- Hangs one end of a belt roller from a sliding carriage rail, and stops the carriage at full reach.
- Datum: roller axis; x toward the tail, z up.
- Rail: underside at z 31, rear end at x 40. The plate goes on its inner face. Two M6 hexagon bolt heads, 10 mm across flats, sit on that face at x 9 and 29, z 50. The end of a 16 mm cross rod butts against it at x -12, z 55.
- Roller axle: 16 mm, end tapped M6, its end face 5 mm inboard of the rail's inner face.
- A fixed guide runs 2 mm outboard of the rail's inner face, below the rail. Nothing may touch it.
- Stop: a fixed screw head, 13 mm diameter, at x -47, z -23 when the carriage is fully out.
- A sheet shield is joined to the inboard face between x -40 and -29, z 17 and 33.
- A jammed belt pulls the axle toward the nose with 395 N at this end.
- Hosed daily at 80 °C. Quantity: 30 a year.

A flat 5 mm plate fills the space between rail and axle exactly, so it needs no fold: laser-cut stainless 304, welded to the rail.

Its front edge is at x -40.5, where the stop screw's head touches it at full reach. The lower edge is at z -33, 10 mm below the screw's middle, so the head meets straight edge and not the 3 mm corner. At the rear the plate ends flush with the rail. It laps the rail by 12 mm for the weld and measures 80.5 x 76. The weld runs along the top edge from the front to x 0, and down both ends of the lap. Its bead is 3 mm wide, because the cross rod sits only 4 mm above that edge. Behind x 0 the bolt heads come within 1.2 mm of the top edge, and under the rail a bead would touch the guide.

The guide passes only 2 mm away, so the axle's M6 screw is countersunk and its head ends flush.

Strength is no issue. At the rail's underside the belt's pull gives 395 x 31 = 12,200 N mm over 5,400 mm³, or 2.3 N/mm². The area follows from the stop, the shield and the weld.

The part in build123d (millimetres):

```python
"""Near carriage plate."""

from build123d import *

PLATE = 5
CORNER = 3  # radius of cut corners that hands meet
THREAD = {4: (7, 2.8, 3.2, 4.5, 0.7), 5: (8, 3.5, 4.7, 5.5, 0.8), 6: (10, 4, 5.2, 6.6, 1), 8: (13, 5.3, 6.8, 9, 1.25), 10: (16, 6.4, 8.4, 11, 1.5), 14: (21, 8.8, 12.8, 15, 2)}
CLEAR = {d: row[3] for d, row in THREAD.items()}
SINK = 2.24  # ISO 10642 head, in diameters
ROD_D = 14
BED_RODS = [(828, 1120), (1195, 1120)]
STORAGE_ROLLER = (381, 1045)
STROKE = 400
SLIDE_Z = 1076
SLIDE_END = BED_RODS[0][0] - ROD_D / 2 - STROKE
CARRIAGE_STOP = (334, 1022)  # middle of the stop screw, in the machine's x and z
CARRIAGE_PLATE_X, CARRIAGE_PLATE_Z, CARRIAGE_PLATE_LAP = CARRIAGE_STOP[0] + THREAD[8][0] / 2, 1012, 12


def outward(side, x, y, z):
    """A place on that side, at y from the middle, whose z axis points away from the belt."""
    return Pos(x, side * y, z) * Rot(-side * 90, 0, 0)


def side_view(x=0, z=0):
    """A sketch plane in the machine's x and z, for a piece whose origin lies at (x, z)."""
    return Plane((-x, 0, -z), (1, 0, 0), (0, -1, 0))


side = -1

with BuildPart() as part:
    with BuildSketch(side_view(*STORAGE_ROLLER)):
        with Locations((CARRIAGE_PLATE_X, CARRIAGE_PLATE_Z)):
            RectangleRounded(SLIDE_END - CARRIAGE_PLATE_X, SLIDE_Z + CARRIAGE_PLATE_LAP - CARRIAGE_PLATE_Z, CORNER, align=Align.MIN)
    extrude(amount=PLATE / 2, both=True)
    with Locations(outward(side, 0, PLATE / 2, 0)):
        CounterSinkHole(CLEAR[6] / 2, SINK * 3, counter_sink_angle=90)

result = part.part
```
